- Seals a cast cover on the side of a robot's forearm against coolant mist, IP54. Grease may reach it from inside.
- Datum: the middle of the joint's round end; x toward that end.
- Joint face: 124 mm high, straight from x -448 to 0, then closed by a half circle of 62 mm radius.
- Cover: its rim reaches 13 mm in from the joint's edge along the sides and 12 at the rear.
- Screws: eleven M4, at x -432, -332, -232, -132 and -32, each 55 mm above and below the middle, and one at x 55 on the middle.
- The gap between cover and forearm is to be 1 mm when tightened.
- The cover comes off for service of belts and motors.
- Two to each arm, 600 a year.

A flat, closed ring follows the cover's rim, so it can be die-cut from sheet in one stroke. NBR stands up to both coolant and grease.

The sheet is 1.2 mm thick. Squeezed to the 1 mm gap it gives up a sixth of its thickness, which presses it into the roughness of both faces.

The outer edge lies 0.5 mm inside the joint, so no rubber catches when the cover is put on. Rubber keeps its volume, so when tightened the band widens by a fifth, about 1.15 mm on each side; along the sides some 0.65 mm of it then shows, which does the seal no harm. The inner edge lies 12 mm in from the joint's edge along the sides and 11 at the rear, 1 mm short of the rim's inner edge; the rubber fills that as it widens, so the rim bears on rubber over its whole width. As cut, the band is 11.5 mm wide along the sides.

The holes are 4.5 mm for M4 and lie within the band, with 2.75 mm of rubber on their inner side. The screws therefore also hold the ring in place while the cover is fitted.

The part in OpenSCAD (millimetres):

```openscad
// Cover gasket. The brief's datum, the middle of the round end, lies at x = 770 here.

$fn = 180;

FOREARM_LENGTH = 770;
CLEARANCE_M4 = 4.5;
EDGE = 0.5;
GASKET_SHEET = 1.2;

COVER_X = 322;
HALF_HIGH = 62;
COVER_POINTS = [
    for (x = [338 : 100 : 738], y = [-55, 55]) [x, y],
    [FOREARM_LENGTH + 55, 0]
];

// The outline of the side faces and covers, grown by g.
module forearm_side(g = 0, x0 = COVER_X) {
    h = HALF_HIGH + g;
    translate([x0, -h])
        square([FOREARM_LENGTH - x0, 2 * h]);
    translate([FOREARM_LENGTH, 0])
        circle(h);
}

GASKET_EDGES = [[-0.5, COVER_X + EDGE], [-12, COVER_X + 11]];  // outside and inside: grown by, and x of the rear end

module gasket() {
    linear_extrude(GASKET_SHEET)
        difference() {
            forearm_side(GASKET_EDGES[0][0], GASKET_EDGES[0][1]);
            forearm_side(GASKET_EDGES[1][0], GASKET_EDGES[1][1]);
            for (p = COVER_POINTS)
                translate(p)
                    circle(d = CLEARANCE_M4);
        }
}

gasket();
```
